Each arm of a heavy drone is a carbon tube, 40 mm outside, that enters a hub of two plates. This part holds the tube and passes its bending to the plates.

Datum: hub centre, R along the arm; heights from the arm's axis; mm.
- Plates: inner faces at ±25, 2 thick, ending at R 217.
- In each plate, 24.5 either side of the arm: 6 mm holes for location at R 197, and 3.4 mm holes for M3 at R 182 and 212.
- Further in, another clamp on the tube begins at R 173.
- Hub walls end 29.9 either side of the arm.
- The tube runs right through and has a 3.4 hole on top at R 224.
- Load: 255 N upward on the arm at R 975.
- The tube must sit without play and be replaceable.
- Light weight matters; 900 a year, outdoors.

About R 197 the load makes 255 × 0.778 = 198 N m, which the plates, 52 mm apart between mid-planes, take as 3.8 kN each. Screws in 3.4 mm holes would slip, so each face has two 5.94 mm spigots, 1.8 mm high. At 1.9 kN each they see 69 MPa in shear, which suits 6061-T6.

The block is milled from one billet. Between the plates it is a cage 57 mm wide and 38 mm long: two 8 mm bulkheads, where the M3 threads sit, joined by four 8 x 8 mm bars that carry the spigots. The rest is cut away for weight.

Outside the hub a 44 mm collar reaches to R 250. With the bulkheads it guides the tube over 72 mm. The 40.15 mm bore lets the tube slide in; a slit underneath and two M3 screws then take up the play. The screw lug is cut back 13 mm from the block's face, clear of the plate's edge. A rivet through the top hole keeps the tube from turning or sliding.

CAD program (FreeCAD, mm):

```python
"""Root block. A cage between the hub plates, keyed into each by two spigots, with a pinch collar for the arm's tube.

x runs outward from the block's outer face, which lies at R 216; z is up from the arm's axis.
"""

import math

import FreeCAD as App
import Part
from FreeCAD import Vector

ARM_D = 40
TUBE_PLAY = 0.15  # in a slit socket, before it is pinched; the tubes hold 0.1 either way
EDGE, SMALL_EDGE = 0.5, 0.3  # lead-in chamfers
M3 = 3
M3_CLEAR = 3.4
RIVET_HOLE = 3.4
HUB_GAP = 50
ROOT_SCREW_Y = 24.5
BLOCK_SCREW_R = (212, 182)
SPIGOT_D, SPIGOT_H, SPIGOT_PLAY = 6, 1.8, 0.06  # in close holes of the plates: they locate and take the shear
BLOCK_SPIGOT_R = sum(BLOCK_SCREW_R) / 2
ROOT_R = 216
ROOT_W = 57
BULKHEAD_T = 8
ROOT_L = ROOT_R - BLOCK_SCREW_R[1] + BULKHEAD_T / 2
WAIST_Y, WAIST_H, WAIST_ROUND = 23, 24, 5.5
CAGE_BAR = (8, 8)  # the four bars between the bulkheads
CAGE_ROUND = 6.5
ROOT_THREAD = 8
COLLAR_L = 34
COLLAR_LUG_X, COLLAR_LUG_ROUND = 13, 4.5
COLLAR_RIVET_X = 8
COLLAR_SCREWS_X = (18, 29)
SLEEVE_D = 44
KEEL_W = 22
PINCH_DROP = 29
PINCH_SCREW_Z = -25
PAD_DROP = 22.5
SLIT_W = 2
SIDES = (1, -1)
X, Y, Z = Vector(1, 0, 0), Vector(0, 1, 0), Vector(0, 0, 1)


def rounded_box(size, centre, radius, axis):
    """A box about its centre, with the four edges along the axis rounded."""
    box = Part.makeBox(*size, centre - Vector(*size) / 2)
    return box.makeFillet(radius, [e for e in box.Edges if abs(e.Curve.Direction.dot(axis)) > 0.9])


def arm_screws(radii):
    return [(r, s * ROOT_SCREW_Y) for r in radii for s in SIDES]


def spigot():
    """Stands on z = 0."""
    peg = Part.makeCylinder((SPIGOT_D - SPIGOT_PLAY) / 2, SPIGOT_H)
    return peg.makeChamfer(SMALL_EDGE, [e for e in peg.Edges if e.CenterOfMass.z > SPIGOT_H - 1e-3])


def pinch_cutter(slit_end, mouth, screws):
    """The slit under a socket, and its screws' holes: clear on the -y side, tapped M3 on the other."""
    half = SLIT_W / 2
    a, b = Vector(slit_end, half, 0), Vector(slit_end, -half, 0)
    c, d = Vector(mouth + half, -half, 0), Vector(mouth + half, half, 0)
    outline = Part.Wire([
        Part.Arc(a, Vector(slit_end - half, 0, 0), b).toShape(),
        Part.LineSegment(b, c).toShape(),
        Part.LineSegment(c, d).toShape(),
        Part.LineSegment(d, a).toShape(),
    ])
    slit = Part.Face(outline).extrude(Vector(0, 0, -2 * PINCH_DROP))
    holes = []
    for x in screws:
        holes.append(Part.makeCylinder(M3_CLEAR / 2, KEEL_W / 2, Vector(x, 0, PINCH_SCREW_Z), -Y))
        holes.append(Part.makeCylinder(M3 / 2, KEEL_W / 2, Vector(x, 0, PINCH_SCREW_Z), Y))
    return slit.multiFuse(holes)


def collar_profile():
    """The sleeve and its keel, with the corners between them rounded."""
    sleeve_r = SLEEVE_D / 2
    y = KEEL_W / 2 + COLLAR_LUG_ROUND
    z = -math.sqrt((sleeve_r + COLLAR_LUG_ROUND) ** 2 - y**2)
    end = math.atan2(-z, -y)
    right, left = [
        [
            Vector(0, s * (y + COLLAR_LUG_ROUND * math.cos(t)), z + COLLAR_LUG_ROUND * math.sin(t))
            for t in (math.pi, (math.pi + end) / 2, end)
        ]
        for s in SIDES
    ]
    low_right, low_left = [Vector(0, s * KEEL_W / 2, -PINCH_DROP) for s in SIDES]
    return Part.Face(Part.Wire([
        Part.Arc(*right).toShape(),
        Part.Arc(right[2], Vector(0, 0, sleeve_r), left[2]).toShape(),
        Part.Arc(*left[::-1]).toShape(),
        Part.LineSegment(left[0], low_left).toShape(),
        Part.LineSegment(low_left, low_right).toShape(),
        Part.LineSegment(low_right, right[0]).toShape(),
    ]))


bore, window = (ARM_D + TUBE_PLAY) / 2, ROOT_L - 2 * BULKHEAD_T
pinch, peg = pinch_cutter(BULKHEAD_T / 2, COLLAR_L, COLLAR_SCREWS_X), spigot()
middle = Vector(-ROOT_L / 2, 0, 0)

block = Part.makeBox(ROOT_L, ROOT_W, HUB_GAP, Vector(-ROOT_L, -ROOT_W / 2, -HUB_GAP / 2))
for s in SIDES:
    waist = middle + Vector(0, s * (WAIST_Y + WAIST_H / 2), 0)
    block = block.cut(rounded_box((2 * ROOT_L, WAIST_H, WAIST_H), waist, WAIST_ROUND, X))
block = block.cut(rounded_box((window, 2 * ROOT_W, HUB_GAP - 2 * CAGE_BAR[1]), middle, CAGE_ROUND, Y))
block = block.cut(rounded_box((window, ROOT_W - 2 * CAGE_BAR[0], 2 * HUB_GAP), middle, CAGE_ROUND, Z))

collar = collar_profile().extrude(Vector(COLLAR_L, 0, 0))
collar = collar.cut(Part.makeBox(COLLAR_LUG_X, ROOT_W, PINCH_DROP, Vector(0, -ROOT_W / 2, -PAD_DROP - PINCH_DROP)))
block = block.fuse(collar).removeSplitter()

block = block.cut(Part.makeCylinder(bore, ROOT_L + COLLAR_L + 2, Vector(-ROOT_L - 1, 0, 0), X))
rim = [
    e for e in block.Edges
    if isinstance(e.Curve, Part.Circle)
    and abs(e.Curve.Radius - bore) < 1e-3
    and abs(e.Curve.Center.x - COLLAR_L) < 1e-3
]
block = block.makeChamfer(EDGE, rim)
block = block.cut(pinch)
block = block.cut(Part.makeCylinder(RIVET_HOLE / 2, HUB_GAP, Vector(COLLAR_RIVET_X, 0, 0)))
for s in SIDES:
    for r, y in arm_screws(BLOCK_SCREW_R):
        block = block.cut(Part.makeCylinder(M3 / 2, ROOT_THREAD, Vector(r - ROOT_R, y, s * HUB_GAP / 2), Z * -s))

pegs = [
    peg.translated(Vector(r - ROOT_R, y, HUB_GAP / 2)).rotated(Vector(0, 0, 0), X, angle)
    for angle in (0, 180)
    for r, y in arm_screws([BLOCK_SPIGOT_R])
]
result = block.multiFuse(pegs).removeSplitter()
Part.show(result)
```
